Two sheet skins meet edge to edge on the end of a robot's cabinet, with a 2 mm gap between them, and an upright behind that seam has to back both and help carry the deck. It stands between a sill and a top rail 387.3 mm apart, both 25.4 mm deep. Each skin has an M4 screw 8 mm from the seam's middle, 185.8 mm above the sill. A person leaning on the deck's edge may put 500 N on it; 400 are needed a year, for indoor use.

Two screws only 16 mm apart decide the width. A 25.4 mm square tube has about 19 mm of flat face between its corner radii, and two 6 mm rivet-nut holes at ±8 mm would run into the corners. I take S235 tube 50.8 mm wide and 25.4 mm deep instead. Each skin then has about 24 mm of steel behind its edge, and the post lies flush with sill and rail.

It is sawn square to 387.3 mm and welded at both ends. The 500 N barely matter: over some 280 mm² of section they give under 2 MPa, so the 2 mm wall is there for welding and for the rivet nuts. Both holes are drilled on the finished frame, in one set-up with those of sill and rail, which stand 11 mm from the seam's middle, not 8.

CAD program (FreeCAD, mm):

```python
"""Seam post. z is the height above the floor; the sill's top, on which the post stands, is at z = 426.24. The skins lie on the face toward -y."""

import FreeCAD as App
import Part
from FreeCAD import Vector

THICK = 3.04
PLATE = 6.35
RIVET_NUT = {3: (5, 9), 4: (6, 10), 5: (7, 12), 6: (9, 14)}
TUBE = 25.4
TUBE_WALL = 2
CABINET_Z = 347
DECK_Z = 858
FRAME_LOW, FRAME_TOP = CABINET_Z + THICK, DECK_Z - PLATE
LOW_RAIL, END_TOP_RAIL, WIDE = 76.2, 38.1, 50.8
POST_SCREW_Z = 612


def bar(w, h, r, z0, z1):
    """Upright bar, w along x and h along y, with its upright edges rounded."""
    box = Part.makeBox(w, h, z1 - z0, Vector(-w / 2, -h / 2, z0))
    upright = [e for e in box.Edges if e.BoundBox.ZLength > (z1 - z0) / 2]
    return box.makeFillet(r, upright)


def tube(w, h, z0, z1, wall=TUBE_WALL):
    """Rectangular tube along z, w along x and h along y."""
    outer = bar(w, h, 1.5 * wall, z0, z1)
    inner = bar(w - 2 * wall, h - 2 * wall, wall / 2, z0, z1)
    return outer.cut(inner)


POST_FOOT = FRAME_LOW + LOW_RAIL
width = WIDE
z0 = POST_FOOT
z1 = FRAME_TOP - END_TOP_RAIL

post = tube(width, TUBE, z0, z1)

# Holes for the rivet nuts in the tube's wall
nut_holes = [
    Part.makeCylinder(RIVET_NUT[4][0] / 2, TUBE_WALL, Vector(x, -TUBE / 2, POST_SCREW_Z), Vector(0, 1, 0))
    for x in (-8, 8)
]

result = post.cut(nut_holes)
Part.show(result)
```
